When the contacts of a 12 kV vacuum interrupter part, their arc throws off metal vapour, which must not settle on the thin bellows that seals the moving stem; a cover that travels with the stem has to catch it, 600 a year. The stem is 30 mm across up to a shoulder of 38 mm, which faces away from the contacts, 28.5 mm from the contact disc; the bellows, 50 mm outside, 38 mm inside and 50 mm long, ends on the cover just in front of that shoulder, so the cover is part of the vacuum seal. The cover reaches into a fixed tube of 69 mm bore, goes through a brazing furnace, and moves 10 mm as the contacts open, which shortens the bellows.

The cover is a cup over the end of the bellows, with its floor toward the arc. I spin it from 1.5 mm stainless 304L: 600 a year need only a simple former, and the low-carbon grade stands the brazing heat.

The floor has a 30.5 mm hole for the stem and lies against the 38 mm shoulder. That leaves a ring 3.75 mm wide to braze, and the bellows is brazed to the floor's other face, which closes the vacuum.

Inside, the cup is 56 mm across, 3 mm clear of the bellows all round. Its outside of 59 mm leaves 5 mm to the fixed tube. The wall covers the 16 mm of bellows nearest the arc. With the contacts open the bellows is 40 mm long, so the rim still stays 24 mm from its fixed end. The corner is bent to 3 mm inside.

CAD program (OpenSCAD, mm):

```openscad
// Bellows shield.

$fn = 180;

STEM_D = 30;
SHIELD_T = 1.5;
CUP_CORNER = 3;
BELLOWS_CUP = [56, 16, STEM_D + 0.5];  // inside diameter, depth, hole diameter

// Points of an arc about centre c, from angle a to angle b.
function arc(c, r, a, b, steps = 24) =
    [for (i = [0:steps]) let (t = a + (b - a) * i / steps) c + r * [cos(t), sin(t)]];

// The inside of its floor is z = 0.
module shield_cup(inside, depth, hole) {
    outside = inside + 2 * SHIELD_T;
    corner = [inside / 2 - CUP_CORNER, CUP_CORNER];  // centre of both corner radii
    rotate_extrude()
        polygon(concat(
            [[hole / 2, 0]],
            arc(corner, CUP_CORNER, -90, 0),
            [[inside / 2, depth], [outside / 2, depth]],
            arc(corner, CUP_CORNER + SHIELD_T, 0, -90),
            [[hole / 2, -SHIELD_T]]
        ));
}

shield_cup(BELLOWS_CUP[0], BELLOWS_CUP[1], BELLOWS_CUP[2]);
```
